- Two of these plates form the pulley block of a rope puller. They join the sheave to the load hook.
- Datum: the sheave's axis. The sheave is 36 mm across and 9 mm wide, on a 10 mm pin. A 4.8 mm rope wraps the side that faces the hook.
- The hook's eye is 9 mm thick, with an 11 mm outer radius, on a second 10 mm pin. It must swing freely.
- The plates stand 10 mm apart. The pins may be up to 55 mm apart.
- Pull: 8.9 kN, shared equally by the two plates.
- When the rope goes slack, its loop must stay on the sheave.
- Dragged over ground in the wet.
- 100,000 a year, two per puller.

Each plate carries 4,450 N in plain tension, so flat S355, 3 mm thick, is enough. It is blanked and pierced in one stroke of a compound die, tumbled and zinc plated. The shape is symmetrical, so one part serves both sides.

The sheave end has a 20 mm radius and covers the 18 mm sheave and its rope. The hook end has a 16 mm radius. Its net section is the smallest: (32 - 10.5) × 3 = 64.5 mm², which gives 69 MPa. The pin bears on the hole with 4,450 / (10 × 3) = 148 MPa.

The pins are 47 mm apart. Between them are two 3.2 mm rivet holes, 28.5 mm from the sheave's axis, measured along the plate, and 23 mm apart. Spacer tubes on these rivets hold the plates apart and catch a slack loop, while the hook's eye still swings clear of them.

CAD program (CadQuery, mm):

```python
"""Cheek."""

from math import sqrt
import cadquery as cq

RIVET_PLAY = 0.2
CHEEK_T = 3
CHEEK_R = 20
CHEEK_NOSE_R = 16
BLOCK_PITCH = 47
KEEPER_AT, KEEPER_PITCH, SMALL_RIVET = 28.5, 23, 3
CLEVIS_HOLE = 10.5
KEEPERS = [(-KEEPER_AT, side * KEEPER_PITCH / 2) for side in (1, -1)]

# Unit normal of the upper common tangent is (-nx, ny)
nx = (CHEEK_R - CHEEK_NOSE_R) / BLOCK_PITCH
ny = sqrt(1 - nx**2)

cheek = (
    cq.Workplane("XY")
    .moveTo(-CHEEK_R * nx, CHEEK_R * ny)
    .lineTo(-BLOCK_PITCH - CHEEK_NOSE_R * nx, CHEEK_NOSE_R * ny)
    .threePointArc(
        (-BLOCK_PITCH - CHEEK_NOSE_R, 0),
        (-BLOCK_PITCH - CHEEK_NOSE_R * nx, -CHEEK_NOSE_R * ny),
    )
    .lineTo(-CHEEK_R * nx, -CHEEK_R * ny)
    .threePointArc((CHEEK_R, 0), (-CHEEK_R * nx, CHEEK_R * ny))
    .close()
    .pushPoints([(0, 0), (-BLOCK_PITCH, 0)])
    .circle(CLEVIS_HOLE / 2)
    .pushPoints(KEEPERS)
    .circle((SMALL_RIVET + RIVET_PLAY) / 2)
    .extrude(CHEEK_T / 2, both=True)
)

result = cheek
```
